- Function: bearing between a steel ball and its housing in a car's stabilizer link, without play.
- Datum: ball centre, +z toward the stud.
- Ball: 20 mm, tilting 22 degrees all round. Its sphere ends 41 degrees from the stud's axis.
- Housing bore: 23 mm, opening 3 degrees a side toward the back. In front it closes in a spherical ledge of 11.5 mm radius centred at z -0.25, down to an 18.5 mm mouth.
- The seat goes onto the ball first; both enter from behind.
- End plate: flat face at z -8.5 from 9.7 mm radius outward, hollow and full of grease inside that, 0.8 mm deep at 7.3 mm radius and 2.5 mm at the centre. It always lands on steel, so the seat must absorb the tolerances.
- Load: 3.5 kN across the ball, either way.
- Stud torque: 0.5 to 2 N m after settling.
- -30 to 70 C; 200,000 a year.

Acetal slides well on greased steel and can be moulded to a close wall, 1.5 mm at the equator. Less its slots and grooves, the socket covers about 210 mm2 seen from the side, so 3.5 kN gives a mean of 17 MPa. At 70 C the peaks come near yield, which needs a test.

Six slots, 1.2 mm wide, divide the front into fingers. They are moulded straight, so that they leave the core, and the ledge curls them 27 degrees past the equator. That is 63 degrees from the axis, just where the sphere ends at full tilt (41 + 22).

Eighteen pips, 1.7 mm across once crushed, stand on the back at 10.6 mm radius, on the plate's flat. They are moulded 1.9 mm tall and crushed to 1.5 mm. They yield at about 4 kN, which limits the closing force whatever the tolerances. Warming the closed joint then relaxes it to the wanted torque.

The base is open to the grease, and six grooves of 0.4 mm radius lead it to the slots.

The model, in FreeCAD:

```python
"""Ball seat."""

import FreeCAD as App
import Part
from FreeCAD import Vector
from math import cos, radians, sin, sqrt

EDGE = 0.4  # root radii
BALL_D = 20
STEP_Z = -8.5
BORE_D, BORE_TAPER = 23, 3  # a cone, degrees a side, that wedges the seat onto the ball and runs into a spherical ledge
BORE_Z = -0.25  # the ledge's centre lies behind the ball's, as the seat's drafted fingers thin toward their tips
SEAT_D, SOCKET_D = BORE_D + 0.01, BALL_D - 0.01  # the nip under the pips' force: 0.5 to 1.5 N m on the stud once settled
WRAP, CRADLE = 27, 55  # degrees that the socket reaches before and behind the ball's equator
SLOTS, SLOT_W, GREASE_R = 6, 1.2, 0.4  # a grease groove leads from the open base to each slot
SKIRT_Z, BASE_Z = -7, -8.9  # both clear of the end plate
PIPS = 3 * SLOTS  # they bear the ball's back thrust, also when hot
PIP_D, PIP_R, PIP_H = 1.7, 10.6, SKIRT_Z - STEP_Z  # as crushed by the end plate, at about 4 kN


def arc_point(d, angle, z=0):
    """Point at an angle on a circle of diameter d, centred on the axis at height z."""
    return Vector(0, d / 2 * cos(radians(angle)), z + d / 2 * sin(radians(angle)))


def base_point(z):
    """Point at height z on the base's spherical flank."""
    return Vector(0, sqrt(BORE_D**2 / 4 - z**2), z)


def bore_r(z, d=BORE_D):
    """Radius of the housing's tapered bore at height z."""
    return (d / 2 + (BORE_Z - z) * sin(radians(BORE_TAPER))) / cos(radians(BORE_TAPER))


socket_start = arc_point(SOCKET_D, -CRADLE)
socket_end = arc_point(SOCKET_D, WRAP)
ledge_start = arc_point(SEAT_D, WRAP, BORE_Z)
ledge_end = arc_point(SEAT_D, BORE_TAPER, BORE_Z)
skirt = Vector(0, bore_r(SKIRT_Z, SEAT_D), SKIRT_Z)
base = Vector(0, socket_start.y, BASE_Z)

profile = [
    Part.Arc(socket_start, arc_point(SOCKET_D, (WRAP - CRADLE) / 2), socket_end),
    Part.LineSegment(socket_end, ledge_start),
    Part.Arc(ledge_start, arc_point(SEAT_D, (WRAP + BORE_TAPER) / 2, BORE_Z), ledge_end),
    Part.LineSegment(ledge_end, skirt),
    Part.LineSegment(skirt, base_point(SKIRT_Z)),
    Part.Arc(base_point(SKIRT_Z), base_point((SKIRT_Z + BASE_Z) / 2), base_point(BASE_Z)),
    Part.LineSegment(base_point(BASE_Z), base),
    Part.LineSegment(base, socket_start),
]
seat = Part.Face(Part.Wire([c.toShape() for c in profile])).revolve(
    Vector(0, 0, 0), Vector(0, 0, 1), 360
)
skirt_edges = [e for e in seat.Edges if abs(e.CenterOfMass.z - SKIRT_Z) < 1e-3]
seat = seat.makeFillet(EDGE, [min(skirt_edges, key=lambda e: e.Length)])

# slots between the fingers
slot_start = Vector(-BORE_D, -SLOT_W / 2, 0)
slot_end = Vector(-BORE_D, SLOT_W / 2, 0)
slot_top = Vector(0, 0, SOCKET_D / 2)
slot_arc = Part.Arc(slot_start, Vector(-BORE_D, 0, -SLOT_W / 2), slot_end).toShape()
slot_sides = Part.makePolygon(
    [slot_end, slot_end + slot_top, slot_start + slot_top, slot_start]
)
slot = Part.Face(Part.Wire([slot_arc] + slot_sides.Edges)).extrude(
    Vector(2 * BORE_D, 0, 0)
)
# grease grooves
groove = Part.Face(
    Part.Wire([Part.makeCircle(GREASE_R, Vector(-SOCKET_D / 2, 0, 0))])
).revolve(Vector(0, 0, 0), Vector(0, 1, 0), 360)
for tool in (slot, groove):
    for k in range(SLOTS // 2):  # each tool cuts both sides of the seat
        seat = seat.cut(
            tool.rotated(Vector(0, 0, 0), Vector(0, 0, 1), 360 * (k + 0.5) / SLOTS)
        )

# pips behind the fingers
pip = Part.makeCylinder(PIP_D / 2, PIP_H, Vector(PIP_R, 0, STEP_Z))
pips = [
    pip.rotated(Vector(0, 0, 0), Vector(0, 0, 1), 360 * k / PIPS) for k in range(PIPS)
]
result = seat.fuse(pips)
pip_roots = [
    e
    for e in result.Edges
    if isinstance(e.Curve, Part.Circle)
    and abs(e.Curve.Center.z - SKIRT_Z) < 1e-3
    and e.Curve.Radius < PIP_D
]
result = result.makeFillet(EDGE, pip_roots)
Part.show(result)
```
